Two latches of a breaker drive swing on one fixed axle, and its design is yours. It passes through 20 mm bores in three steel plates, each 6 mm thick. From the outer face of the first plate, the second plate begins at 88 mm and the third at 208 mm; the third's outer face is at 214 mm. Midway between the first two, one latch props 7.7 kN. Both latches run on drawn-cup needle bearings 20 mm wide that have no inner ring, so the needles roll on your surface, for a 20 mm h6 shaft. The latches swing 15° a few thousand times in all. The axle is pushed in from the first plate's side and must come out again for service. 400 a year.

Needles straight on the axle need a hard, ground raceway, and that decides the material: 16MnCr5, turned, case-hardened to 60 HRC and 0.8 mm deep, then ground to h6. The core stays tough.

Between the first two plates the free span is 82 mm. With 7.7 kN spread over the 20 mm bearing, the moment is 139 N m and the stress about 180 MPa, which suits a 20 mm shaft.

At the entry side a thin head, 24 mm across and 2 mm thick, stops it. The wheel can't grind into a sharp corner, so a round undercut 1 mm wide lies under the head. Past the third plate the end steps down to 16 mm and has a groove for an E-clip, which leaves 1.1 mm of float. A mere 0.1 mm would be too little: two rolled 6 mm plates can each be 0.2 mm over size, and the clip then couldn't enter its groove. Beyond those 0.4 mm, 0.7 mm is left for how the plates are welded. A sharp edge at that step could damage the needles as the axle is pushed in, so the 20 mm diameter ends in a smooth lead-in, 1 mm long at 15°. With the clip off, the axle pulls out by its head.

The part in build123d (millimetres):

```python
"""Latch axle. The grinding wheel runs out into a round undercut at the head."""

from build123d import *

SHAFT_PLAY = 0.06
INNER_X, INNER_THICK = (420, 628), 6
LATCH_AXLE_D = 20
RACE_UNDER = 0.01
UNDERCUT = 1  # wide, and half as deep
PLATE_ROOM = 1  # added to the float, as rolled plates can be over size
RACE_LEAD = (1, 0.27)  # long, deep: 15 degrees, to slip into the needles
O = (0, 0)
CUT = Mode.SUBTRACT
THROUGH = 2500


def boss(d, start, end, along="z", at=(O,), mode=Mode.ADD):
    """Cylinders along an axis; at holds the other two coordinates of each, in the order x, y, z."""
    low = min(start, end)
    planes = [{"x": Plane((low, u, v), z_dir=(1, 0, 0)), "y": Plane((u, low, v), z_dir=(0, 1, 0)), "z": Plane((u, v, low))}[along] for u, v in at]
    add([Solid.make_cylinder(d / 2, abs(end - start), plane) for plane in planes], mode=mode)


def holes(d, at=(O,), along="z", start=-THROUGH, end=THROUGH):
    boss(d, start, end, along, at, CUT)


def turned(profile, mode=Mode.ADD):
    """Revolves a profile of (radius, z) about z."""
    revolve(outline(profile).moved(Plane.XZ.location).faces(), Axis.Z, mode=mode)


def outline(points):
    """A closed outline; a third number rounds that corner."""
    area = sum(a[0] * b[1] - a[1] * b[0] for a, b in zip(points, [*points[1:], points[0]]))
    with BuildSketch() as sketch:
        Polygon(*[p[:2] for p in (points if area > 0 else points[::-1])], align=None)
        for x, y, radius in (p for p in points if len(p) > 2):
            fillet(sketch.vertices().sort_by_distance((x, y, 0))[0], radius)
    return sketch.sketch


E_CLIP = {8: (16, 1), 9: (18.5, 1.1), 12: (23, 1.3)}  # DIN 6799 by groove: outside, thickness


def ring(bore, outside, long):
    with BuildPart() as part:
        boss(outside, 0, long)
        holes(bore)
    return part.part


CLIP_FOR = {10: 8, 12: 9, 16: 12, 20: 12}
PIN_HEAD, PIN_TAIL, PIN_FLOAT, LARGEST_TAIL = 2, 4, 0.1, 16


def clip_groove(d):
    return E_CLIP[CLIP_FOR[d]][1] + 0.05


def pin_profile(d, grip):
    """Shank and tail as (diameter, z), from the tip to the head."""
    shank, tip = d - SHAFT_PLAY, grip + PIN_TAIL
    tail = min(shank, LARGEST_TAIL)
    return [(tail - 2 * EDGE, tip), (tail, tip - EDGE), *[(tail, grip + PIN_FLOAT), (shank, grip + PIN_FLOAT)] * (tail < shank), (shank, 0)]


def headed_pin(d, grip):
    """The head bears at z = 0, and an E-clip follows the grip."""
    with BuildPart() as part:
        turned([(0, grip + PIN_TAIL), *[(size / 2, z) for size, z in pin_profile(d, grip)], (d / 2 + PIN_HEAD, 0), (d / 2 + PIN_HEAD, -PIN_HEAD), (0, -PIN_HEAD)])
        add(ring(CLIP_FOR[d], d, clip_groove(d)).moved(Pos(0, 0, grip + PIN_FLOAT)), mode=CUT)
    return part.part


EDGE = 0.5  # chamfer on turned ends
INNER_OVER = INNER_X[1] + INNER_THICK - INNER_X[0]

with BuildPart() as part:
    grip, race = INNER_OVER + PLATE_ROOM, (LATCH_AXLE_D - RACE_UNDER) / 2
    step, (long, deep) = grip + PIN_FLOAT, RACE_LEAD
    add(headed_pin(LATCH_AXLE_D, grip))
    boss(2 * race, 0, step)
    turned([(race - deep, step), (race + deep, step - 2 * long), (race + deep, step)], CUT)  # the lead-in
    root, mouth = (LATCH_AXLE_D - UNDERCUT) / 2, LATCH_AXLE_D / 2 + PIN_HEAD + UNDERCUT
    with BuildSketch(Plane.XZ):
        with Locations(((root + mouth) / 2, UNDERCUT / 2)):
            SlotOverall(mouth - root, UNDERCUT)
    revolve(axis=Axis.Z, mode=CUT)

result = part.part
```
